A store robot needs a cover round the rear end of its base, to hide the casters and frame the charging port. Measured from the base's middle, the caster axes stand 200 mm to the rear and 207 mm to each side, and their wheels sweep a radius of about 50 mm; the bay behind allows 310 mm. The port block, 126.8 by 50.8 mm with 5.4 mm corners, is centred 96 mm above the floor. A camera tower's foot ends 126 mm to the rear on one side, and on the other side the next cover ends 249 mm to the rear, its edge sweeping forward on a radius of about 60 mm from 85 mm above the floor downward. A laser plane 269 mm up must stay free, and the cover must clear the floor by 30 mm. It carries nothing but takes knocks from trolleys. Two ribs, bonded upright inside its end wall 125 mm to each side of the middle, hold it to the base. 200 a year; tooling must be cheap.

At 200 a year a large, curved cover suits ABS sheet, formed in a hollow tool, trimmed on a router and painted. The wall is 3 mm; the starting sheet is thicker, since the long side is drawn about 175 mm deep.

The tool must let go of it toward the rear. Both sides are therefore bowed on a 3,000 mm radius and close in toward the end, which gives 1.7° of draft at the long side's edge and more beyond it. The end wall is bowed too, on 1,300 mm, which stiffens it against knocks. Corners of 48 mm pass round the swinging casters and keep the sheet from thinning sharply.

It runs from 35 to 251 mm above the floor, 18 mm under the laser plane. The port opening is 128 by 52 mm, 0.6 mm clear of the block all round. Gaps of 1.5 mm part it from its neighbours. On the short side its front edge follows the neighbour's, sweeping forward toward the floor on a radius of about 60 mm.

The model, in CadQuery:

```python
"""Skirt B, the cover round the base's rear end.

The origin is on the floor under the base's middle; x runs to the rear, z up.
End B is the rear, end A the front. The short side faces the aisle (-y), the long side with the tower the shelf (+y).
"""

from math import cos, hypot, radians, tan
import cadquery as cq

WALL = 3  # formed covers
GAP = 1.5  # seam between two covers
BOW_A, BOW_B, BOW_SIDE = 1000, 1300, 3000  # radii of the bowed walls, seen from above
WIDEST_X = 40
SKIRT_ROWS = (
    (20, -300, 262, 269, 72, 48),
    (55, -298, 288, 272, 72, 48),
    (100, -295, 301, 274, 72, 48),
    (145, -292, 303, 274, 72, 48),
    (190, -288, 303, 274, 72, 48),
    (230, -284, 303, 273, 72, 48),
    (265, -276, 298, 267, 72, 48),
)
SKIRT_Z0, SKIRT_Z1 = 35, 251
SKIRT_SEAM_B_X, SKIRT_SEAM_R = 250, 60
PORT = dict(w=128, h=52, r=6, z=96)
TOWER_X = -20
TOWER_CORNER_Y = 147
TOWER_HALF, TOWER_TAPER = 128, 8  # half length at the aisle corners; the end faces spread toward the shelf


def block(x0=-400, x1=400, y0=-400, y1=400, z0=0, z1=2100):
    return cq.Workplane(origin=(x0, y0, z0)).box(x1 - x0, y1 - y0, z1 - z0, centered=False)


def plan(z, xa, xb, half, ra, rb):
    """A level section: four bowed walls with round corners."""
    s = (
        cq.Sketch()
        .push([cq.Location(cq.Vector(xa + BOW_A, 0, 0))])
        .circle(BOW_A)
        .reset()
        .push([cq.Location(cq.Vector(xb - BOW_B, 0, 0), cq.Vector(0, 0, 1), 180)])
        .circle(BOW_B, mode="i")
        .reset()
    )
    for side in (1, -1):
        s = s.push([cq.Location(cq.Vector(WIDEST_X, side * (half - BOW_SIDE), 0))]).circle(BOW_SIDE, mode="i").reset()
    s = s.vertices("<X").fillet(ra).reset().vertices(">X").fillet(rb).reset()
    # the outline starts with the wall at end A
    edges = list(s.faces().val().outerWire())
    first = min(range(len(edges)), key=lambda i: edges[i].Center().x)
    return cq.Wire.assembleEdges(edges[first:] + edges[:first]).moved(cq.Location(cq.Vector(0, 0, z)))


def row_at(rows, z, inset=0):
    """The row at height z on smooth curves through the rows, moved in by inset square to the walls."""
    k = max(i for i in range(len(rows) - 1) if rows[i][0] <= z)
    h = rows[k + 1][0] - rows[k][0]
    t, row = (z - rows[k][0]) / h, [z]
    for i, way in enumerate((1, -1, -1, -1, -1), 1):
        p, q = ((b[i] - a[i]) / (b[0] - a[0]) for a, b in ((rows[max(k - 1, 0)], rows[k + 1]), (rows[k], rows[min(k + 2, len(rows) - 1)])))
        a, b = rows[k][i], rows[k + 1][i]
        lean = 6 * t * (1 - t) * (b - a) / h + (1 - t) * (1 - 3 * t) * p + t * (3 * t - 2) * q
        row.append(a + t * t * (3 - 2 * t) * (b - a) + h * t * (1 - t) * ((1 - t) * p - t * q) + way * inset * hypot(1, lean))
    return tuple(row)


def walls(rows, inset=0):
    z0, z1 = rows[0][0], rows[-1][0]
    count = 3 * len(rows)
    sections = [plan(*row_at(rows, z0 + (z1 - z0) * k / count, inset)) for k in range(count + 1)]
    return cq.Workplane(obj=cq.Solid.makeLoft(sections))


def tower_half(y):
    return TOWER_HALF + (y - TOWER_CORNER_Y) * tan(radians(TOWER_TAPER))


def skirt_seam_b():
    """What lies short of the seam with the next cover, which sweeps round toward the lower edge."""
    x, r, z = SKIRT_SEAM_B_X + GAP / 2, SKIRT_SEAM_R + GAP / 2, SKIRT_Z0 + 50
    d = r * cos(radians(45))
    return (
        cq.Workplane("XZ", origin=(0, -200, 0))
        .moveTo(x, z)
        .threePointArc((x - r + d, z - d), (x - r, z - r))
        .lineTo(x - r, 0)
        .lineTo(-400, 0)
        .lineTo(-400, 280)
        .lineTo(x, 280)
        .close()
        .extrude(150)
    )


def port_opening():
    return (
        cq.Workplane("YZ", origin=(266, 0, PORT["z"]))
        .rect(PORT["w"], PORT["h"])
        .extrude(150)
        .edges("|X")
        .fillet(PORT["r"])
    )


result = (
    walls(SKIRT_ROWS)
    .intersect(block(x0=TOWER_X + tower_half(275) + GAP, z0=SKIRT_Z0, z1=SKIRT_Z1))
    .cut(walls(SKIRT_ROWS, WALL))
    .cut(skirt_seam_b())
    .cut(port_opening())
)
```
